- Couples a ceramic pump piston to the cross pin that turns and strokes it.
- Heights count from the pin's axis, upward along the piston.
- Piston: 8 mm across, ending at +3 mm, with a fork that straddles the pin. It cannot be drilled or threaded.
- Pin: hardened, 3.97 mm, reaching 18 mm from the piston's axis on one side. A ball joint drives it at 15 mm.
- A spring of 8.8 mm inside and 10.4 mm outside diameter pushes up from below at −11 mm, with 6 to 11 N.
- It works inside a 24 mm cup and must pass a 14 mm wide slot when removed.
- Load: 31 N at the ball, twice a second.
- Number: 280 a year.

The ceramic only accepts a plain socket, so the metal has to hold the pin. I turn the ferrule from 303 stainless bar, which machines freely and resists damp.

At 12 mm diameter it passes the 14 mm slot and leaves walls of 2 mm round the piston. The socket is 8.04 mm wide and 14 mm deep, with room for adhesive, and its closed end sets the piston's height. A 3.95 mm cross hole grips the 3.97 mm pin by interference. The piston's fork straddles that pin, so torque and timing do not depend on the glue.

The ball's 31 N at 15 mm loads the nearer wall with 31 × 20/10 = 62 N. Over 2 × 3.95 mm that is 8 MPa, which is light. The lower rim is the spring's seat.

The part in build123d (millimetres):

```python
"""Ferrule."""

from functools import cache
from build123d import *

PRESS = 0.02  # how much smaller than its pin the cross hole is reamed
DRIVE_PIN_D = 3.97
PISTON_D = 8
FERRULE_D, FERRULE_Z, FERRULE_SEAT = 12, (-11, 5), 3


def half(*points):
    """Half section of a round piece, from (radius, z) corners."""
    return Face(Wire.make_polygon([(r, 0, z) for r, z in points]))


@cache
def make_ferrule():
    low, top, r = *FERRULE_Z, FERRULE_D / 2
    with BuildPart() as ferrule:
        revolve(half((0, FERRULE_SEAT), (PISTON_D / 2 + 0.02, FERRULE_SEAT), (PISTON_D / 2 + 0.02, low + 0.3), (PISTON_D / 2 + 0.3, low), (r - 0.3, low), (r, low + 0.3), (r, top - 0.5), (r - 0.5, top), (0, top)))
        with Locations(ALONG_X):
            Hole((DRIVE_PIN_D - PRESS) / 2)
    return ferrule.part


ALONG_X = Rot(0, 90, 0)

result = make_ferrule()
```
